Two ball bearings 6001, 28 mm outside and 12 mm in the bore, sit side by side in a flanged housing, their outer face level with the flange. Something must keep them in when a feed screw pushes its shaft outward with up to 410 N. The flange is 54 mm across and has three M4 screws on a 44 mm circle, 120° apart. A sleeve 16 mm in diameter turns with the shaft in front of the bearing, and a gear begins 6 mm from the flange. The place is damp but not washed. Each machine has three such housings, so 3,600 are needed a year.

Only the outer ring of the bearing may be touched, and there are 6 mm before the gear. A flat ring does that, and a laser cuts it from sheet with no further work.

The bore is 24 mm. It covers the outer ring by 2 mm all round and stays 4 mm clear of the turning sleeve. The outside matches the flange at 54 mm, and three 4.5 mm holes share the housing's own screws.

Thickness follows from the thrust. Each screw takes 137 N, about 9 mm outside the middle of the contact with the bearing, which is 1.2 N m on some 27 mm of ring. At 1.5 mm the section is 10 mm³ and the stress about 120 MPa, below the 205 MPa yield of stainless 304. That steel also needs no coating in the damp.

The model, in build123d:

```python
"""Bearing retainer."""

from functools import cache
from math import cos, radians, sin
from build123d import *

CLEAR = {3: 3.4, 4: 4.5, 5: 5.5, 6: 6.6}
LIGHT_SHEET = 1.5
SEAL_OD = 24
FLANGE_D = 54
FLANGE_PCD = 44
FLANGE_HOLES = [(FLANGE_PCD / 2 * cos(radians(a)), FLANGE_PCD / 2 * sin(radians(a))) for a in (60, 180, 300)]


@cache
def make_bearing_retainer():
    with BuildPart() as ring:
        with BuildSketch():
            Circle(FLANGE_D / 2)
            Circle(SEAL_OD / 2, mode=Mode.SUBTRACT)
            with Locations(*FLANGE_HOLES):
                Circle(CLEAR[4] / 2, mode=Mode.SUBTRACT)
        extrude(amount=LIGHT_SHEET)
    return ring.part


result = make_bearing_retainer()
```
